When a robot's loaded shoulder runs away, this sacrificial part must absorb 6.5 kJ within 26 mm of travel while the force stays within the 310 kN that the castings bear. It stands on a lug's flat face, over a drilled seat 34 mm across and 6 mm deep, with the drill's cone below that, and carries a 60 × 10 mm polyurethane buffer with an M10 × 10 stud, whose mounting face must lie 58 mm above the lug; the slot it travels in is 68 mm wide. A stalled drive pushes with 82 kN and must leave it unharmed, and a spent one has to come out with hand tools. The shop needs 600 a year.

6.5 kJ over 26 mm means a mean force of 250 kN, held nearly steady. A tube that folds along its axis does that, if the steel is soft and even. I turn it from normalised S235, since drawn bar is too hard.

The wall is 40 mm outside and 31 mm inside, 502 mm² in section. The stalled drive stresses it to 82,000 / 502 = 163 MPa, below the yield, which is 215 in bar thick enough for the lid. The free length is 42 mm, so 16 mm is left for the folded metal. The mean of 250 kN and a peak of about 310 are estimates, so one cup of each lot is to be folded in a press.

A 48 mm collar bears on the lug, and a short spigot only locates. It is 0.15 mm loose in its seat, so retaining compound keeps it in. The lid is 60 mm across to back the whole buffer, and 12 mm thick for its stud. The M10 thread goes right through, so a long screw can push against the seat's floor and jack the spent cup out.

The model, in FreeCAD:

```python
"""Shoulder crush cup. z = 0 is the spigot's open end; the lug's face lies at z = 5."""

import FreeCAD as App
import Part
from FreeCAD import Vector

LEAD = 0.5  # lead-in chamfer of seats, spigots and shaft ends
EASY = 0.15
J2_BUFFER, BUFFER_STUD = (60, 10), (10, 10)  # diameter and length
J2_CUP = (40, 31, 42, 12)  # diameter, bore, fold and lid
CRUSH_SPIGOT, CRUSH_COLLAR = (34, 5), (48, 4)  # diameter and length; the collar lies on the lug


def crush_cup():
    """From its open end: spigot, collar, wall and lid."""
    d, bore, fold, lid = J2_CUP
    lug = CRUSH_SPIGOT[1]
    collar = lug + CRUSH_COLLAR[1]
    under, top = collar + fold, collar + fold + lid
    spigot_r = (CRUSH_SPIGOT[0] - EASY) / 2
    collar_r = CRUSH_COLLAR[0] / 2
    lid_r = J2_BUFFER[0] / 2

    # (radius, z), up the outside and back down the bore
    points = [
        (spigot_r - LEAD, 0),
        (spigot_r, LEAD),
        (spigot_r, lug),
        (collar_r - LEAD, lug),
        (collar_r, lug + LEAD),
        (collar_r, collar - LEAD),
        (collar_r - LEAD, collar),
        (d / 2, collar),
        (d / 2, under),
        (lid_r - LEAD, under),
        (lid_r, under + LEAD),
        (lid_r, top - LEAD),
        (lid_r - LEAD, top),
        (0, top),
        (0, under),
        (bore / 2, under),
        (bore / 2, LEAD),
        (bore / 2 + LEAD, 0),
    ]
    profile = Part.makePolygon([Vector(r, 0, z) for r, z in points + points[:1]])
    body = Part.Face(profile).revolve(Vector(0, 0, 0), Vector(0, 0, 1), 360)

    # also for the screw that jacks a spent cup out
    depth = lid + 3
    tap = Part.makeCylinder(BUFFER_STUD[0] / 2, depth + 1, Vector(0, 0, top - depth))
    return body.cut(tap)


result = crush_cup()
Part.show(result)
```
